A spray tank's filler is shut by a loose lid that a ring nut presses down, and this part seals the lid on the neck against splashing chemicals. The neck's top is a flat land from 108 to 117 mm diameter, the lid's flat underside reaches from 101 to 116 mm, and the nut surrounds both with a 120 mm bore above its thread. A gloved hand tightens the nut with 2 N m, which gives about 70 N along the axis; the seal must come away with the cap at each filling, and 200 are needed a year.

Only 70 N is available to close a ring over 100 mm across, so the seal must be very soft. Closed-cell foam does that and does not soak up liquid.

The ring's bore is 109 mm, half a millimetre back from the neck's edge all round. It is therefore pressed between 109 and 116 mm diameter, an area of about 1,240 mm². There 70 N gives 57 kPa, which I expect to squeeze the foam by three tenths, from 3 to 2.1 mm. That much travel also takes up a warped lid or neck.

The outside is 120.4 mm, slightly larger than the nut's bore. The foam wedges there behind the thread, so it stays in the cap without glue and can be replaced by hand. A plain flat ring is all it needs, cut from 3 mm sheet.

The part in build123d (millimetres):

```python
"""Cap gasket. Closed-cell foam, wedged behind the cap's thread: 70 N from a hand's 2 N m squeeze it by three tenths"""

import math
from build123d import *

NECK_D = 120
NECK_BORE = 108
GASKET_T = 3


def corner(before, at, after, radius):
    """Where an arc of that radius leaves the first side, its middle, and where it meets the second."""
    back, on = (before - at).normalized(), (after - at).normalized()
    half = math.radians(back.get_angle(on)) / 2
    return at + back * radius / math.tan(half), at + (back + on).normalized() * radius * (1 / math.sin(half) - 1), at + on * radius / math.tan(half)


def outline(points, plane=Plane.XY, radius=0):
    """A face through the points, its corners rounded by one radius or by a radius each."""
    points = [Vector(p) for p in points]
    radii = radius if isinstance(radius, list) else [radius] * len(points)
    turns = [corner(points[k - 1], p, points[(k + 1) % len(points)], r) if r else (p, p, p) for k, (p, r) in enumerate(zip(points, radii))]
    edges = [Edge.make_three_point_arc(*turn) for turn, r in zip(turns, radii) if r]
    edges += [Edge.make_line(a[2], b[0]) for a, b in zip(turns, turns[1:] + turns[:1])]
    face = Face(Wire(edges))
    return plane * (face if face.normal_at().Z > 0 else -face)


def turned(profile, axis=Axis.Z, mode=Mode.ADD):
    """Revolves (radius, height) points about Z or X."""
    face = outline(profile, Plane.XZ) if axis == Axis.Z else outline([(h, r) for r, h in profile])
    revolve(face, axis, mode=mode)


outside = NECK_D + 0.4
bore = NECK_BORE + 1
height = GASKET_T

with BuildPart() as part:
    turned([(bore / 2, 0), (outside / 2, 0), (outside / 2, height), (bore / 2, height)])

result = part.part
```
